Design the arm that carries a rear motor of a racing quadcopter. Take the motor's axis as datum; the craft's centre lies 119 mm inboard.

The motor stands on top with a 25 mm foot and four M3 screws from below on a 16 mm circle. Its bell is 29 mm across. A screw head and 6 mm washer on its shaft end need room in the middle. Three 1.8 mm wires run inboard side by side on the arm.

Inboard, two plates clamp the arm from above and below, up to 39.5 mm from the craft's centre. M3 screws cross it 87.5, 97.4 and 107 mm from the motor. The neighbouring arms' roots meet it at 45 degrees on either side.

Thrust is 15 N. A hard landing gives 150 N upward at the motor, without lasting bend; beyond that the arm must bend and not splinter. Students change it with only the outermost of the three screws removed. 600 a year, half for each side of the craft.

The landing sets the section. At the outer clamp screw the moment is 150 N x 87.5 mm = 13.1 N m. The root is 10 mm wide less a 3.2 mm hole and 6 mm thick, which gives 322 MPa. 7075-T6 yields near 500 MPa and then bends.

The profile is flat and is routed from sheet, so the same piece turned over fits the other side. The root is bevelled at 45 degrees each way to butt on its neighbours. An open fork, 3.4 mm wide, straddles the two inner screws, so the arm slides out once these are slack.

Outboard, the arm narrows to 8 mm. A 3.4 mm slot under the wires saves weight. The landing puts 241 MPa on the 4.6 mm left beside its inner end. A 9 mm hole clears the shaft's end. The pad's two outer horns reach past the bell, so a knock at those corners meets the arm first.

The part in CadQuery (millimetres):

```python
"""Rear arm."""

import math
import cadquery as cq

REAR_REACH, REAR_ANGLE = 119, 45
ARM_T = 6
ARM_W, ROOT_W = 8, 10
FLARE_FROM, FLARE_TO, FLARE_R = 33, 45, 30  # the root narrows to the shank between these radii
ROOT_GAP, ROOT_END = 0.1, 3  # the four roots butt on the two centre lines
FORK_W = 3.4  # the root is forked round inner screw and stack screw: with these slack and the outer screw out, an arm draws out
SHANK_SLOT = (-8, -46)
PAD_END, PAD_HORN_R = 11.3, 1.4
PAD_FLANK = ((13.6, 14.2), (1, 9.6), (-7.3, 11.7), 2, -25)
PAD_INNER = ((15.8, -17), (4, -11.1), (-6.6, -8.5), 6, -22)
MOTOR_PCD, SHAFT_RELIEF = 16, 9  # "16 x 16" motor foot: four M3 on a 16 circle
M3_CLEAR = 3.2
POST_RADIUS, INNER_RADIUS = 31.5, 12  # posts and inner arm screws, along each arm
STACK = 30.5  # standard flight controller square


def polar(r, angle):
    return r * math.cos(math.radians(angle)), r * math.sin(math.radians(angle))


def corner_round(a, b, corner, r):
    """Start, middle and end of the round between two hollow arcs that meet at a corner."""
    corner = cq.Vector(*corner)
    center_a, center_b = a.arcCenter(), b.arcCenter()
    to_a, to_b = a.radius() + r, b.radius() + r
    span = (center_b - center_a).Length
    along = (center_b - center_a).normalized()
    across = cq.Vector(0, 0, 1).cross(along)
    x = (span**2 + to_a**2 - to_b**2) / (2 * span)
    y = math.sqrt(to_a**2 - x**2)
    center = min(
        (center_a + along * x + across * h for h in (y, -y)),
        key=lambda c: (c - corner).Length,
    )
    return [center + (p - center).normalized() * r for p in (center_a, corner, center_b)]


MOTOR_HOLES = [polar(MOTOR_PCD / 2, 45 + 90 * k) for k in range(4)]
reach = REAR_REACH
angle = REAR_ANGLE

shank, root = ARM_W / 2, ROOT_W / 2
stack_screw, inner_screw = STACK / math.sqrt(2) - reach, INNER_RADIUS - reach
sides = ((1, 90 - angle, PAD_FLANK), (-1, angle, PAD_INNER))

pad_end = cq.Edge.makeThreePointArc(
    cq.Vector(*PAD_FLANK[0]), cq.Vector(PAD_END, 0), cq.Vector(*PAD_INNER[0])
)
profile = cq.Sketch()
end_corners, root_corners = [], []
for side, sector, (horn, waist, shoulder, blend, neck) in sides:
    slope = math.tan(math.radians(sector))
    points = [
        (neck, side * shank),
        (FLARE_TO - reach, side * shank),
        (FLARE_FROM - reach, side * root),
        (ROOT_GAP - reach + root / slope, side * root),
        (ROOT_END - reach, side * (ROOT_END - ROOT_GAP) * slope),
    ]
    neck_start, neck_dir = cq.Vector(*points[0]), cq.Vector(1, 0)
    pad_side = cq.Edge.makeThreePointArc(cq.Vector(*horn), cq.Vector(*waist), cq.Vector(*shoulder))
    pad_neck = cq.Edge.makeTangentArc(neck_start, neck_dir, cq.Vector(*shoulder))
    horn_round = corner_round(pad_end, pad_side, horn, PAD_HORN_R)
    shoulder_round = corner_round(pad_side, pad_neck, shoulder, blend)

    profile.arc(*horn_round)
    profile.arc(horn_round[-1], cq.Vector(*waist), shoulder_round[0])
    profile.arc(*shoulder_round)
    profile.edge(cq.Edge.makeTangentArc(neck_start, neck_dir, shoulder_round[-1]))
    for start, end in zip(points, points[1:]):
        profile.segment(start, end)
    end_corners.append(horn_round[0])
    root_corners.append(points[-1])
profile.arc(end_corners[0], cq.Vector(PAD_END, 0), end_corners[1])
profile = profile.segment(*root_corners).assemble().reset()

for side in (1, -1):
    flare = cq.selectors.NearestToPointSelector((FLARE_TO - reach, side * shank, 0))
    profile = profile.vertices(flare).fillet(FLARE_R).reset()

result = (
    cq.Workplane("XY")
    .placeSketch(profile)
    .extrude(ARM_T)
    .faces(">Z")
    .workplane(origin=(0, 0, ARM_T))
    .pushPoints([(2 * inner_screw - stack_screw, 0)])
    .slot2D(4 * (stack_screw - inner_screw) + FORK_W, FORK_W)
    .cutThruAll()
    .pushPoints([(sum(SHANK_SLOT) / 2, 0)])
    .slot2D(SHANK_SLOT[0] - SHANK_SLOT[1], FORK_W)
    .cutThruAll()
    .pushPoints([(0, 0)])
    .hole(SHAFT_RELIEF)
    .pushPoints([*MOTOR_HOLES, (POST_RADIUS - reach, 0)])
    .hole(M3_CLEAR)
)
```
